- Job: carry a printed port label near each end of a fibre patch cord, where a technician can read it.
- The label is a loose paper slip, 35 x 6 mm. It should lie flat, be protected from fingers and be changeable.
- The sleeve rides on a flat cable with a section of 3 x 5 mm and rounded edges. It must slide along it by hand.
- It is threaded on before the plugs are fitted, and they keep it on afterwards.
- Indoors, -10 to +60 °C. No load beyond handling.
- 200,000 a year, at the lowest cost that does the job.

The slip needs a flat place beside the cable and a wall that it can be read through. A flattened tube gives both. It is 10 x 6 mm outside with 0.5 mm walls, so the inside is 9 x 5 mm. The 3 mm thick cable leaves 2 mm free across the narrow way, enough for the slip and for easy sliding. The 6 mm slip lies nearly flat along the wide side.

I make it 42 mm long, so a 35 mm slip is covered with 3.5 mm to spare at each end. Only friction holds the slip.

The section is the same all along and the wall is even, so it can be extruded and sawn to length. That needs no mould, which suits the cost. Translucent PP shows the print and slides well on the cable's sheath.

The model, in OpenSCAD:

```openscad
// Label sleeve. A flattened tube along z, drawn with its wide way leaning 25 degrees from y toward -x; the cable lies in its lower lobe, on the origin.

$fn = 96;

label_l = 42;
label_w = 6;
label_h = 10;
label_wall = 0.5;
label_lean = 25;

// Slot along x, centred on the origin; length is measured over the round ends.
module slot(length, width) {
    hull()
        for (side = [-1, 1])
            translate([side * (length - width) / 2, 0])
                circle(d = width);
}

module sleeve() {
    rotate([0, 0, 90 + label_lean])
        linear_extrude(height = label_l)
            translate([(label_h - label_w) / 2, 0])
                difference() {
                    slot(label_h, label_w);
                    slot(label_h - 2 * label_wall, label_w - 2 * label_wall);
                }
}

sleeve();
```
